Floor plate of a cleaning robot, 245 kg laden; wet below; 300 a year. Datum: body's centreline, 401 behind its front, y rearward, mm. Rails welded below stiffen it; tanks put 930 N on its frame feet. Body round it: half-width 291, y −401 to 428, corners R130/R100.

Clear: brush lift, put in from below, x ±50, y −186 to −85; brush motors ⌀80 (±122,−130), drifting 3; drive motors ⌀78 (±150,185); silencer ⌀40 (128,274); drain ⌀25 (−100,245); spill hose ⌀20 (258,−100); feed hose ⌀10 (115,−230); suction hose ⌀44, x ±120, y 362–394; rope, x ±100, y 325–352; drawer cam, x 261.6–265.6, y 2–54; sensor beams from 10 above (±58,−344), dipping 25° forward and toed out 22°, M3 (±15,14) locally; leads (±214,−268), (0,−345); sounder M22 (105,−335).

Screws: frame M6 (±225,−230/−110/165/300), dowels ⌀6 (225,−170/232); fan M6 (0,317) (±74,190); docks M5 (±180/±210,374); battery socket M5 (−218,−12/68); swing post M5 (±16,74/106), spigot ⌀16; spring anchor M5 (±12,167); runners M4 (−175/−75/125/225,−76.5/132.5); fuse M4 (−258,−58/18); pump M4 (−71,−265) (−129,−305); valve M4 (±9,−208); lidar M3 (±22,−367/−323); drawer stop M10×1 (236,−17).

Nearly every unit hangs on this plate, so one laser-cut sheet sets all their positions at once. I use 4 mm S235, which welds to the rails and is powder-coated with them against the wet. It stays flat; the rails give the stiffness.

The outline follows the body 8 mm inside it, which leaves room for covers.

Moving things get the larger openings. The brush motors pass through ovals 94 long and 88 wide, long in y because the motors drift that way. The lift has a window of 116 × 142 mm, 8 mm wider than the lift on each side. The suction hose gets a notch 330 mm wide and open to the rear, so the hose's outside, 142 mm from the centre, clears by 23 mm. The cam's slot leaves 0.6 mm on the side that holds the drawer.

M3 and M4 threads are tapped in the plate, but the lidar's M3 screws pass through it. The drawer stop's M10×1 is tapped too. The tapped holes are cut at 2.5, 3.3 and 9 mm, because the threads' outside size, 3, 4 and 10 mm, would leave a tap nothing to cut. The dowels' holes are cut at 5.8 mm and reamed to 6 H7 after coating, because a laser-cut hole is too coarse to hold a pressed-in pin, and powder would narrow a reamed one. The frame's and fan's M6 screws would find only four turns in 4 mm, so they get pressed-in nuts, as do the docks and the battery socket.

The part in build123d (millimetres):

```python
"""Chassis plate. z counts up from the floor, so the plate lies at 210 to 214."""

import math
from build123d import *

SIDE_CROWN, END_CROWN, NOSE_R, TAIL_R = 4000, 2500, 130, 100
BASE = (((85, 288, -397, 427), (215, 291, -401, 428), (360, 285, -393, 426)),)
LOCK_GRIP = 25.2
CAM_PLAY = 0.6
PANEL_HOLE = 22.3
LOW_LIDAR_Y = -345
AXLE_Y = 140
BRUSH_X = 122
BRUSH_Y = -130
SWING_Y = 90
PLATE_T = 4
CLINCH = {4: 5.4, 5: 6.4, 6: 8.7}  # holes of the self-clinching nuts
UNDER_Z = 210
PLATE_Z = UNDER_Z + PLATE_T
RAIL_X = 190
FRAME_Y = (-259, 330)
FOOT_X, FOOT_Y, DOWEL_Y = 225, (-230, -110, 165, 300), (-170, 232)
LOW_LIDAR_SCREWS = [(x, y) for x in (-22, 22) for y in (-22, 22)]
SOUNDER_AT = (105, -335)  # put in from below, with its nut on top; it sounds down
SWITCH_X = 212
DROP_X = 58
DROP_Y = -344
DROP_TOE = 22
DROP_SCREWS = [(-15, 14), (15, 14)]
DROPS = [Pos(side * DROP_X, DROP_Y, PLATE_Z) * Rot(0, 0, side * DROP_TOE) for side in (-1, 1)]
GEARBOX_W = 80
WORM_OFFSET = 45
DRIVE_X = RAIL_X - GEARBOX_W / 2
FEED_Y = -230
POST_SCREWS = [(x, y) for x in (-16, 16) for y in (-16, 16)]
ANCHOR_Y, ANCHOR_SCREWS = 167, [(-12, 0), (12, 0)]
SPILL_D = 20
SPILL_OUT = (258, -100)
COCK_AT = (-100, 245)
DOCK_X = 195
DOCK_SCREWS = [(-15, 374), (15, 374)]
PUMP_SCREWS = [(-35, -29), (-75, 29)]
VALVE_SCREWS = [(22, -9), (22, 9)]
FEED_PUMP = Pos(-100, FEED_Y, PLATE_Z) * Rot(0, 0, 90)
FEED_VALVE = Pos(0, FEED_Y, PLATE_Z) * Rot(0, 0, 90)
FAN_Y = 232
FAN_FEET = [(0, 85), (-74, -42), (74, -42)]
EXHAUST = (42, 88)
SILENCER_X = 128
BATTERY_Y = 28
DRAWER_LOCK_X = 290.8
CAM_X, OUT_STOP = DRAWER_LOCK_X - LOCK_GRIP, (236, BATTERY_Y - 45)
RUNNER_X = 25
RUNNER_Y = 104.5
RUNNER_SCREWS = (-200, -100, 100, 200)
SOCKET_X, SOCKET_SCREWS = -218, [(0, -40), (0, 40)]
FUSE_AT, FUSE_SCREWS = (-258, -20), [(0, -38), (0, 38)]
SIDES, CENTRE = (-1, 1), [(0, 0)]
CUT = Mode.SUBTRACT
WAYS = {"X": Vector(1, 0, 0), "Y": Vector(0, 1, 0), "Z": Vector(0, 0, 1)}


def across(axis, at):
    return {"X": Plane.YZ.offset(at), "Y": Plane.XZ.offset(-at), "Z": Plane.XY.offset(at)}[axis]


def about(centre, spots):
    return [(centre[0] + u, centre[1] + v) for u, v in spots]


def paired(*spots):
    return [(side * u, v) for side in SIDES for u, v in spots]


def rect(u0, u1, v0, v1, r=0):
    with BuildSketch() as sketch:
        with Locations(((u0 + u1) / 2, (v0 + v1) / 2)):
            Rectangle(abs(u1 - u0), abs(v1 - v0))
        if r:
            fillet(sketch.vertices(), r)
    return sketch.sketch


def oval(length, width, at=(0, 0), turn=0):
    with BuildSketch() as sketch:
        with Locations(at):
            SlotOverall(length, width, rotation=turn)
    return sketch.sketch


def discs(d, spots=CENTRE, bore=0):
    with BuildSketch() as sketch:
        with Locations(*spots):
            Circle(d / 2)
            if bore:
                Circle(bore / 2, mode=CUT)
    return sketch.sketch


def outline(*corners):
    """A polygon; a third number rounds that corner."""
    points = [c[:2] for c in corners]
    turning = sum(a[0] * b[1] - a[1] * b[0] for a, b in zip(points, points[1:] + points[:1]))
    with BuildSketch() as sketch:
        Polygon(*(points if turning > 0 else points[::-1]), align=None)
        for u, v, r in (c for c in corners if len(c) > 2):
            fillet(sketch.vertices().sort_by_distance((u, v, 0))[0], r)
    return sketch.sketch


def symmetric(*corners):
    return outline(*corners, *((-c[0], *c[1:]) for c in corners[::-1]))


def prism(axis, sketch, start, end, mode=Mode.ADD):
    extrude(across(axis, start) * sketch, amount=abs(end - start), dir=WAYS[axis] * math.copysign(1, end - start), mode=mode)


def spots_of(place, spots, axis):
    """Where a placed unit's holes fall on the plate that carries it."""
    points = [(place * Pos(*s)).position for s in spots]
    return [(p.X, p.Y if axis == "Z" else p.Z) for p in points]


def plan(half, front, rear, inset=0, nose=NOSE_R, crown=END_CROWN):
    """The body's section: four crowned sides and four round corners, all tangent."""
    side, corners = Vector(half - SIDE_CROWN, 0), []
    for tip, big, r in ((front, crown, nose), (rear, END_CROWN, TAIL_R)):
        way = math.copysign(1, tip)
        end = Vector(0, tip - way * big)
        span, u = (end - side).length, (end - side).normalized()
        along = ((SIDE_CROWN - r) ** 2 - (big - r) ** 2 + span**2) / (2 * span)
        centre = side + u * along + Vector(-u.Y, u.X) * way * math.sqrt((SIDE_CROWN - r) ** 2 - along**2)
        a, b = (centre - end).normalized(), (centre - side).normalized()
        corners.append([centre + v * (r - inset) for v in (a, (a + b).normalized(), b)])
    right = [*corners[0], Vector(half - inset, 0), *corners[1][::-1]]
    ring = [*right, Vector(0, rear - inset), *(Vector(-p.X, p.Y) for p in right[::-1]), Vector(0, front + inset), right[0]]
    return Face(Wire([Edge.make_three_point_arc(*ring[k : k + 3]) for k in range(0, 16, 2)]))


with BuildPart() as part:
    prism("Z", plan(*BASE[0][1][1:], 8), UNDER_Z, PLATE_Z)
    openings = [
        rect(-58, 58, -197, -55, 16),  # deck lift
        symmetric((165, 460), (165, 310, 15), (85, 310, 15), (40, FRAME_Y[1] + 2, 15)),  # suction hose and rope, over the whole swing
        rect(72, 165, FEED_Y - 16, FEED_Y + 16, 12),  # feed hose
        *(oval(30, 16, (side * (SWITCH_X + 2), -268)) for side in SIDES),  # bumper switches' leads
        *(Pos(0, 0, -PLATE_Z) * place * rect(-8, 8, -38, -10, 4) for place in DROPS),  # drop sensors' beams
        rect(CAM_X - PLATE_T - 1.5, CAM_X + CAM_PLAY, BATTERY_Y - 32, BATTERY_Y + 32, 1),  # drawer's cam
        discs(46, [(SILENCER_X, FAN_Y + EXHAUST[0])]),
        discs(28, [COCK_AT]),
        *(oval(94, 88, (side * BRUSH_X, BRUSH_Y - 1), 90) for side in SIDES),
        discs(84, paired((DRIVE_X, AXLE_Y + WORM_OFFSET))),
        discs(24, [(0, LOW_LIDAR_Y)]),
        discs(16.4, [(0, SWING_Y)]),
        discs(5.5, about((0, SWING_Y), POST_SCREWS) + about((0, ANCHOR_Y), ANCHOR_SCREWS)),
        discs(PANEL_HOLE, [SOUNDER_AT]),
        discs(SPILL_D + 1, [SPILL_OUT]),
        discs(3.4, about((0, LOW_LIDAR_Y), LOW_LIDAR_SCREWS)),
        discs(CLINCH[6], paired(*((FOOT_X, y) for y in FOOT_Y)) + about((0, FAN_Y), FAN_FEET)),
        discs(CLINCH[5], paired(*about((DOCK_X, 0), DOCK_SCREWS)) + about((SOCKET_X, BATTERY_Y), SOCKET_SCREWS)),
        discs(3.3, [(RUNNER_X + x, BATTERY_Y + side * RUNNER_Y) for x in RUNNER_SCREWS for side in SIDES] + about(FUSE_AT, FUSE_SCREWS)),  # tapped M4
        discs(3.3, spots_of(FEED_PUMP, PUMP_SCREWS, "Z") + spots_of(FEED_VALVE, VALVE_SCREWS, "Z")),  # tapped M4
        discs(2.5, [spot for place in DROPS for spot in spots_of(place, DROP_SCREWS, "Z")]),  # tapped M3
        discs(5.8, [(FOOT_X, y) for y in DOWEL_Y]),  # reamed to 6 H7 after coating
        discs(9, [OUT_STOP]),  # tapped M10 x 1
    ]
    for opening in openings:
        prism("Z", opening, UNDER_Z, PLATE_Z, CUT)

result = part.part
```
